Operators run a foam dispensing machine from a sloping console. Its front panel holds all instruments and switches.

To be fitted, by cut-out in mm:
- one touchscreen, 262 x 176, with a 284 x 194 bezel;
- four displays, 92 x 45, and two temperature controllers, 45 x 45;
- eight switches, 22.3 in diameter, one of them a stop button with a 40 mm head.

The panel lies on 1.5 mm sheet with an opening of 1,240 x 200. From the opening's centre, 4.5 mm holes lie at ±200 and ±600 across and ±110 up and down; M4 screws come through them from behind. Handles to left and right limit the length to 1,380, and the slope limits the height to 280. Displays belong on the left and switches on the right. Expect firm pushes and silicone smears. 40 a year.

The panel is a flat plate of 5052-H32 aluminium, 1,320 x 240 x 5 mm, laser-cut and powder-coated. It covers the opening by 40 mm at each end and 20 mm above and below.

The 5 mm thickness has two uses. It resists pushes on the switches, and it gives the eight M4 holes enough thread to be tapped in the plate itself. An M4 x 6 screw through the sheet engages 4.5 mm, so no screw head stands on the front to gather silicone.

The touchscreen sits 36 mm right of centre. Everything else lies in two rows, 52 mm above and below the middle: displays and controllers to the left, switches to the right. The switches are 103 mm apart, which leaves space for a gloved hand around the stop button. All cut-outs fall inside the console's opening.

The model, in build123d:

```python
"""Control panel."""

from build123d import *

UP = (0, 0, 1)
RIGHT = (1, 0, 0)
BACK = (0, 1, 0)
BOTH = (-1, 1)
PANEL = (1320, 240)
PANEL_T = 5
PANEL_SCREWS = [(x, s * 110) for x in (-600, -200, 200, 600) for s in BOTH]
SCREEN_X, SCREEN_CUT = 36, (262, 176)
ROW = 52
METER_CUT, CONTROLLER_CUT = (92, 45), (45, 45)  # IEC 61554
WEIGHT_X, PRESSURE_X, TEMPERATURE_X = -525, -350, -195
BUTTON_X, BUTTON_HOLE = (260, 363, 466, 569), 22.3  # IEC 60947-5-1


def at(x=0, y=0, z=0, way=UP, turn=0):
    """A place whose z axis points along way, turned about it."""
    return Location(Plane((x, y, z), x_dir=BACK if way[0] else RIGHT, z_dir=way)) * Rot(0, 0, turn)


def on(place, points):
    return [place * Pos(*point) for point in points]


def lower(places, depth):
    return [place * Pos(0, 0, -depth) for place in places]


def disc(d, z0, z1, places=(Pos(),), mode=Mode.ADD):
    with Locations(*lower(places, -(z0 + z1) / 2)):
        Cylinder(d / 2, abs(z1 - z0), mode=mode)


def slab(size, r, z0, z1, place=Pos(), mode=Mode.ADD):
    """A rectangle with round corners, extruded."""
    with BuildSketch(Plane(place).offset(z0)) as sketch:
        RectangleRounded(size[0], size[1], r)
    extrude(sketch.sketch, z1 - z0, mode=mode)


def drilled(places, d, depth):
    disc(d, -depth, 0, places, Mode.SUBTRACT)


def tapped(places, d, depth):
    """A thread right through a wall."""
    drilled(places, d, depth)


with BuildPart() as panel:
    slab(PANEL, 4, -PANEL_T, 0)
    slab(SCREEN_CUT, 1, -PANEL_T, 0, at(SCREEN_X), Mode.SUBTRACT)
    for y in (ROW, -ROW):
        for x, cut in ((WEIGHT_X, METER_CUT), (PRESSURE_X, METER_CUT), (TEMPERATURE_X, CONTROLLER_CUT)):
            slab(cut, 1, -PANEL_T, 0, at(x, y), Mode.SUBTRACT)
        drilled([at(x, y) for x in BUTTON_X], BUTTON_HOLE, PANEL_T)
    tapped(on(at(), PANEL_SCREWS), 4, PANEL_T)

result = panel.part
```
